Design the plate that a drone's camera bolts to. It hangs under two parallel rails and slides along them to balance the aircraft.

Datum: the plate's centre, midway between the rails.
- Two rail clamps, each with a flat round foot 7 mm across and an M3 bolt, 39 mm to each side. The rails may sit a little wider than nominal.
- Camera mount: four M3 screws on a 16.5 mm square about the centre.
- Camera mass 1.5 kg, so 15 N.
- A landing leg stands 52 mm behind the centre, and the plate must be able to slide 30 mm toward it.
- Low mass, since it sits far ahead of the hub.
- 3,000 a year, with no money for dies.

A flat plate in bending between two bolts 78 mm apart is all that the job needs. I choose phenolic laminate, drilled and routed, 2.5 mm thick.

The leg allows 52 − 30 = 22 mm behind the centre. A depth of 33 mm uses 16.5 mm of it and gives 35.5 mm of travel. The length is 111 mm.

The bolt holes are slots that run 11 mm outward from the nominal place, so the clamps can follow rails that sit wider. They end 3.9 mm from the edge.

Two 17 mm windows at 21 mm from the centre save mass where the moment has already fallen. At their worst section, 18 mm out, 7.5 x 21 = 158 N mm acts on 17 mm of remaining width, which gives about 9 MPa. At the camera's screws it is 231 N mm on 26.6 mm, or 8.3 MPa, so the windows cost little strength.

The model, in build123d:

```python
"""Payload plate."""

from build123d import *

M3_HOLE = 3.2
RAIL_X = 30
PAYLOAD = (111, 33)
PAYLOAD_T = 2.5
PAYLOAD_CORNER = 3
PAYLOAD_WINDOW_D, PAYLOAD_WINDOW_X, PAYLOAD_PITCH, PAYLOAD_SLOT_END = 17, 21, 16.5, 50
CLAMP_SCREW = 9

bolt_x = RAIL_X + CLAMP_SCREW
with BuildPart() as plate:
    with BuildSketch():
        RectangleRounded(*PAYLOAD, PAYLOAD_CORNER)
        with GridLocations(2 * PAYLOAD_WINDOW_X, 0, 2, 1):
            Circle(PAYLOAD_WINDOW_D / 2, mode=Mode.SUBTRACT)
        with GridLocations(PAYLOAD_PITCH, PAYLOAD_PITCH, 2, 2):
            Circle(M3_HOLE / 2, mode=Mode.SUBTRACT)
        with GridLocations(bolt_x + PAYLOAD_SLOT_END, 0, 2, 1):
            SlotCenterToCenter(PAYLOAD_SLOT_END - bolt_x, M3_HOLE, mode=Mode.SUBTRACT)
    extrude(amount=PAYLOAD_T)

result = plate.part
```
